A hydraulic ram's rod can turn in its barrel, so a 12 mm stainless rod runs beside it and keeps the pushing head upright. Design the bearing for that rod.

It sits in a 50 mm thick aluminium block, in a reamed 16 mm hole right through. The rod slides 200 mm at about 6 mm/s. The worst side load comes from a knock on the head: 200 N at 129 mm from the ram's axis, with the rod 57 mm from it, makes about 450 N; take 500 N. It enters the rod at its front end, which is fixed to the ram's rod 104 mm ahead of the block when the head meets the pole. From then on the pole steadies the head.

On the block's front face there is free room 30 mm across around the rod, and 40 mm forward. Street dust and rain reach it, and nobody will oil it regularly. We need 5 a year.

Slow sliding, dirt and little oil suit a plain bearing in phosphor bronze. Spread evenly over a bore 33 mm long, the load makes 500 / (12 x 33) = 1.3 N/mm². But it acts 117 mm ahead of the bore's middle and tilts the rod, which adds up to 6 x 500 x 117 / (12 x 33²) = 27 N/mm² at the bore's ends. Phosphor bronze stands these 28 N/mm² in a rare knock, and in normal sliding the load is light.

The body is 16.05 mm across and 30 mm long, so it presses into the 16 mm hole with 0.05 mm of interference. It needs no screw. A flange 20 mm across and 3 mm thick stops it at the block's face, and fits easily in the free room.

The bore is reamed to 12.1 mm. Pressing in can close it by up to 0.05 mm, and the rod still runs free. Body and bore are turned and reamed in one chucking, so they are concentric and the rod stays parallel to the ram.

CAD program (CadQuery, mm):

```python
"""Guide bush."""

import cadquery as cq

PRESS = 0.05
GUIDE_D = 12
GUIDE_BUSH_D = 16
GUIDE_BUSH = (30, 3)

chamfer = 0.5
length, flange = GUIDE_BUSH

collar = (
    cq.Workplane("XY", origin=(0, 0, length))
    .circle((GUIDE_BUSH_D + 4) / 2)
    .extrude(flange)
    .faces("|Z")
    .edges()
    .chamfer(chamfer)
)

result = (
    cq.Workplane("XY")
    .circle((GUIDE_BUSH_D + PRESS) / 2)
    .extrude(length)
    .faces("<Z")
    .edges()
    .chamfer(chamfer)
    .union(collar)
    .faces(">Z")
    .workplane(origin=(0, 0, 0))
    .hole(GUIDE_D + 0.1)
)
```
